- Job: keeps rain off a satellite antenna that stands up through a drone's roof, and lets its signals through.
- Datum: the roof's outer face, on the antenna's axis. The roof is flat here and 1.4 mm thick.
- Antenna: 100 mm across, top at 10.5 mm above the datum. It stays on the aircraft when the roof is lifted off with the cap on it.
- Roof opening: 125 mm across.
- Roof holes: three of 3.4 mm, evenly spaced on a 152 mm circle, one of them straight ahead. They are reached from below only.
- Load: air flow and handling.
- Weather: rain, sun, −10 to 40 °C.
- Quantity: 60 a year.

The cap must be transparent to radio, so it is plastic; ASA also stands the sun. Sixty a year do not pay for a mould, so it is printed.

It is a round lid, 170 mm across and 22 mm high, with 2 mm walls. The inside reaches 20 mm, which leaves 9.5 mm above the antenna. The diameter takes in the screw circle and lands the rim on sound roof, well outside the 125 mm opening.

Three 10 mm bosses stand inside the wall; their upper corners show on the outer chamfer as bumps of 0.7 mm. Each has a 2.3 mm hole, 10 mm deep, for a tapping screw from below, so no hole goes through the top. The rim is bonded to the roof as the seal.

It prints with its top on the bed. The outer edge is a 6 mm chamfer at 45°, which grows outward without support, and the bosses rise straight from the roof.

The part in CadQuery (millimetres):

```python
"""Antenna cap."""

import cadquery as cq

DISC_D = 170
DISC_H = 22
DISC_WALL = 2
DISC_PCD = 152

outer = DISC_D / 2
inner = outer - DISC_WALL
ceiling = DISC_H - DISC_WALL

cap = (
    cq.Workplane("XZ")
    .polyline([
        (0, DISC_H),
        (outer - 6, DISC_H),
        (outer, DISC_H - 6),
        (outer, 0),
        (inner, 0),
        (inner, ceiling - 5),
        (inner - 5, ceiling),
        (0, ceiling),
    ])
    .close()
    .revolve(360, (0, 0, 0), (0, 1, 0))
)

screws = cq.Workplane("XY").polarArray(DISC_PCD / 2, 90, 360, 3)
cap = cap.union(screws.circle(5).extrude(DISC_H - 1))
cap = cap.cut(screws.circle(2.3 / 2).extrude(10))

result = cap
```
